The curved door of a delivery robot hangs from above and turns round the column. Its lower edge needs a guide along 200° of arc. The guide may be divided.

Sizes in mm, radii from the door's axis, heights from the deck on which the guide stands:

- Door: polycarbonate, 3.5 thick, outer radius 199 at the foot. Its lower edge is at height 4.5 and mustn't rest on anything. It may wander by 0.6 inward or outward.
- Deck: six M3 threads at radius 186. Counted from one end of the arc, they are at 10°, 50°, 90°, 110°, 150° and 190°.
- Room: an apron outside radius 204. Inside radius 190 a tub hangs 10 above the deck.
- A guest may push the door's foot inward with 50 N.
- It turns 95° and back at each delivery, with no grease near the goods.

The yearly need is 2,000 complete guides.

The screw pattern repeats after 100°, so two identical halves make the arc and one mould serves both. Each spans 99.8°, which leaves 0.2° at the joint. I mould them in acetal, on which the polycarbonate door slides without grease.

The section is a groove with 3 mm walls and floor. It leaves 0.7 mm on each side of the door, a little more than it may wander. The floor's top is 1.5 mm under the door's edge, so the door never rests on it. At 12 mm high, the walls overlap the door by 7.5 mm. Their faces lean by 0.2 mm, so that the part leaves the mould and the groove opens upward.

A 50 N push, spread over 50 mm, bends the inner wall with 50 × 9 / (50 × 3² / 6) = 6 MPa.

Three ears on the inner side take the screws. They're 3 mm thick, so ears and screw heads pass under the tub.

The outer two holes of each half are 2 × 186 × sin 40° = 239 mm apart. Acetal shrinks by about 2% in the mould, give or take 0.2%, which is 0.5 mm over that length, and round 3.4 mm holes would take up only 0.4 mm. So these two are slots, 3.4 mm wide and 4.4 mm long, that point at the middle hole. They lie 20° off the line between the two, so they take up 1.4 × cos 20° = 1.3 mm.

The part in CadQuery (millimetres):

```python
"""Door track. Half of the groove that guides the door's lower edge."""

import math
import cadquery as cq


def polar(r, bearing):
    """The point at that radius and bearing."""
    return r * math.sin(math.radians(bearing)), -r * math.cos(math.radians(bearing))


WALL = 3
DOOR_R = 199
DOOR_WALL = 3.5
M3 = 3.4
TRACK_PLAY = 0.7
TRACK_H = 12
TRACK_SPAN = 100
TRACK_EAR_R = 186
TRACK_EARS = (10, 50, 90)
TRACK_SLOT_L = 4.4  # the outer screws' slots take up the scatter of shrinkage


def turned(outline, half=180, about=0):
    """An outline of (radius, height) turned about z, half degrees to each side of a bearing."""
    body = cq.Workplane("XZ").polyline(outline).close().revolve(2 * half, (0, 0, 0), (0, 1, 0))
    return body.rotate((0, 0, 0), (0, 0, 1), about - half - 90)


inner, outer, lean = DOOR_R - DOOR_WALL - TRACK_PLAY, DOOR_R + TRACK_PLAY, 0.2
track = turned([(inner - WALL, 0), (outer + WALL, 0), (outer + WALL - lean, TRACK_H), (outer + lean, TRACK_H), (outer, WALL), (inner, WALL),
                (inner - lean, TRACK_H), (inner - WALL + lean, TRACK_H)], TRACK_SPAN / 2 - 0.1, TRACK_SPAN / 2)

ear = (
    cq.Workplane("XY")
    .box(12, 12, WALL, centered=(True, True, False))
    .edges("|Z").fillet(1.5)
    .translate((0, -TRACK_EAR_R - 1.5, 0))
)
for b in TRACK_EARS:
    track = track.union(ear.rotate((0, 0, 0), (0, 0, 1), b))

first, middle, last = TRACK_EARS
track = track.cut(cq.Workplane("XY").center(*polar(TRACK_EAR_R, middle)).circle(M3 / 2).extrude(WALL))
for b in (first, last):  # they point at the middle hole
    slot = cq.Workplane("XY").center(*polar(TRACK_EAR_R, b)).slot2D(TRACK_SLOT_L, M3, (b + middle) / 2).extrude(WALL)
    track = track.cut(slot)

result = track
```
